At each front corner of a driverless stacker a horizontal plate carries a castor below, and a guide pillar and a spring post above. Take the castor's swivel axis as datum. Its four M10 screws are 80 mm apart across and 60 mm fore and aft; its wheel trails by 28 mm and may bring 5.4 kN. The pillar, with a 20 mm spigot, stands 55 mm behind, and must be square and in line with a seat in a tray 244 mm above the castor's mounting face. The spring post's M12 screw is 77 mm inward and 30 mm behind, and pulls up with up to 2.6 kN. The plate can be fixed to a bulkhead 103 mm behind, a leg bar 130 mm inward (from 10 mm behind the axis) and a side plate 87 mm outward (from 10 mm ahead). A 5 mm skirt closes the front: its outer face is 133 mm ahead at 110 mm inward, and turns the corner with 145 mm radius about a point 8 mm inward and 21 mm behind. Make 400 a year.

The castor hangs level with the front ends of the leg bar and side plate, so I treat the shelf as a cantilever from the bulkhead. With the castor trailing forward the lever is 131 mm: 5.4 kN x 131 mm = 0.71 kN m. The spring post pulls the same way, 73 mm from the bulkhead, and adds 2.6 kN x 73 mm = 0.19 kN m. Across the 217 mm root, 15 mm of S355 sees 110 MPa from the two, even without help from the sides.

The plate is laser-cut and welded along bulkhead, leg bar and side plate. Its front follows the skirt's inside with 1.5 mm to spare, so the skirt can come off past it. Ahead of the leg bar the inner edge steps 20 mm toward the castor.

All the holes are made after welding, in one jig with the tray's. Otherwise weld distortion would tilt the pillar. The spigot's hole is reamed to 20 mm. The castor's four are tapped M10 through the plate, and the post's is a 13.5 mm clearance hole.

The part in build123d (millimetres):

```python
"""Shelf."""

from functools import cache
from math import copysign, cos, radians, sin, tan
from build123d import *

SIDES = (-1, 1)
SIDE_X = 392
RAIL_FRONT = 228
LEG_X = 220
LEG_W = 120
LEG_BAR = 15
LEG_IN = LEG_X - LEG_W / 2
GUSSET_FRONT = 120
BULKHEAD_T = 15
SHELF_T = 15
BULKHEAD_Y = RAIL_FRONT - BULKHEAD_T
CASTOR_X = 305
CASTOR_Y = 110
CASTOR_HOLES = (80, 60)
PILLAR_X = CASTOR_X
PILLAR_Y = 165
PILLAR_SPIGOT = 20
SPRING_REACH, SPRING_ANGLE = 81, 18  # from its pillar, so that each spring stands in line with the truck's drive wheel, which is midway between the two castors and 30 behind their axes
SPLAY = 2.5
SKIRT = (449, -30, 145, 6, 290, SPLAY)
SKIRT_T = 5
SKIRT_PLAY = 1.5
CLEAR = {3: 3.4, 4: 4.5, 5: 5.5, 6: 6.6, 8: 9, 10: 11, 12: 13.5, 16: 17.5}
CUT, KEEP = Mode.SUBTRACT, Mode.INTERSECT
X = Vector(1, 0, 0)
Z = Vector(0, 0, 1)


def shape(points):
    """A face through corners (u, v); a third number rounds the corner, a negative one chamfers it."""
    corners, ends = [Vector(*p[:2]) for p in points], []
    for k, p in enumerate(points):
        here, size = corners[k], p[2] if len(p) > 2 else 0
        a, b = (corners[k - 1] - here).normalized(), (corners[(k + 1) % len(points)] - here).normalized()
        half = radians(a.get_angle(b)) / 2
        run = size / tan(half) if size > 0 else -size
        ends.append((here + a * run, here + (a + b).normalized() * (size / sin(half) - size) if size > 0 else None, here + b * run))
    edges = []
    for (a, mid, b), (after, _, _) in zip(ends, ends[1:] + ends[:1]):
        if (a - b).length > 1e-6:
            edges.append(Edge.make_line(a, b) if mid is None else Edge.make_three_point_arc(a, mid, b))
        if (after - b).length > 1e-6:
            edges.append(Edge.make_line(b, after))
    face = Face(Wire(edges))
    return face if face.normal_at().Z > 0 else -face


def track(start, heading, moves, offset=0):
    """Edges along moves, each a length or (radius, angle to the left), shifted to the left by offset."""
    way = X.rotate(Axis.Z, heading)
    at, edges = Vector(*start) + way.rotate(Axis.Z, 90) * offset, []
    for move in moves:
        if isinstance(move, tuple):
            radius, angle = move
            centre = at + way.rotate(Axis.Z, 90) * (copysign(radius, angle) - offset)
            mid, end = (centre + (at - centre).rotate(Axis.Z, a) for a in (angle / 2, angle))
            edges.append(Edge.make_three_point_arc(at, mid, end))
            way = way.rotate(Axis.Z, angle)
        else:
            end = at + way * move
            edges.append(Edge.make_line(at, end))
        at = end
    return edges


def course(half, nose, corner, bow, back, splay, flat=10):
    """The track round the body's front: side, corner, bowed face, corner, side."""
    a, b = radians(splay), radians(bow)
    across = half - corner * (cos(a) - sin(b)) - flat * cos(b)
    along = back - nose - corner * (cos(b) - sin(a)) - flat * sin(b)
    det = sin(a) * (1 - cos(b)) - cos(a) * sin(b)
    side, radius = (across * (1 - cos(b)) - along * sin(b)) / det, (along * sin(a) - across * cos(a)) / det
    turn = (corner, 90 - bow - splay)
    return (-half, back), splay - 90, [side, turn, flat, (radius, 2 * bow), flat, turn, side]


def plan(sizes, inset=0):
    edges = track(*course(*sizes), inset)
    return Face(Wire([*edges, Edge.make_line(edges[-1] @ 1, edges[0] @ 0)]))


def along_z(face, a, b, mode=Mode.ADD):
    return extrude(Plane.XY.offset(min(a, b)) * face, abs(b - a), dir=Z, mode=mode)


def facing(way, points):
    """Places for screws, with their heads toward way."""
    return [Plane(Vector(*p), z_dir=way).location for p in points]


def deeper(places, by):
    return [at * Pos(0, 0, -by) for at in places]


def grid(w, h, u=0, v=0):
    return [(u + i * w / 2, v + j * h / 2) for i in SIDES for j in SIDES]


def down(z, points):
    return facing(Z, [(u, v, z) for u, v in points])


def cut_with(places, points):
    cutter = Solid.revolve(Plane.XZ * shape([(d / 2, z) for d, z in points]), 360, Axis.Z)
    add([at * cutter for at in places], mode=CUT)


def holes(places, d, depth):
    cut_with(places, [(0, 0.6), (d, 0.6), (d, -depth), (0, -depth)])


SHELF_HOLES = grid(*CASTOR_HOLES, CASTOR_X, CASTOR_Y)
PILLARS = [Pos(s * PILLAR_X, PILLAR_Y, 0) * Rot(0, 0, 90 + s * (90 + SPRING_ANGLE)) for s in SIDES]  # their x points to the spring
SPRINGS = [at * Pos(SPRING_REACH, 0, 0) for at in PILLARS]


def raised(places, z):
    return deeper(places, -z)


@cache
def make_shelf():
    """A castor hangs under it; a pillar and a spring post stand on it. Its holes are made after welding, in one jig with the battery tray's.
    The origin lies on the truck's centreline, 305 inward and 110 ahead of the castor's axis, at half the plate's thickness; y points to the back"""
    root = LEG_IN + LEG_BAR
    with BuildPart() as part:
        along_z(shape([(root, BULKHEAD_Y), (root, GUSSET_FRONT), (root + 20, GUSSET_FRONT - 14), (root + 20, -60), (SIDE_X, -60), (SIDE_X, BULKHEAD_Y)]), -SHELF_T / 2, SHELF_T / 2)
        along_z(plan(SKIRT, SKIRT_T + SKIRT_PLAY), -SHELF_T, SHELF_T, KEEP)
        holes(down(SHELF_T / 2, SHELF_HOLES), 10, SHELF_T)
        holes(raised(PILLARS[1:], SHELF_T / 2), PILLAR_SPIGOT, SHELF_T)
        holes(raised(SPRINGS[1:], SHELF_T / 2), CLEAR[12], SHELF_T)
    return part.part


result = make_shelf()
```
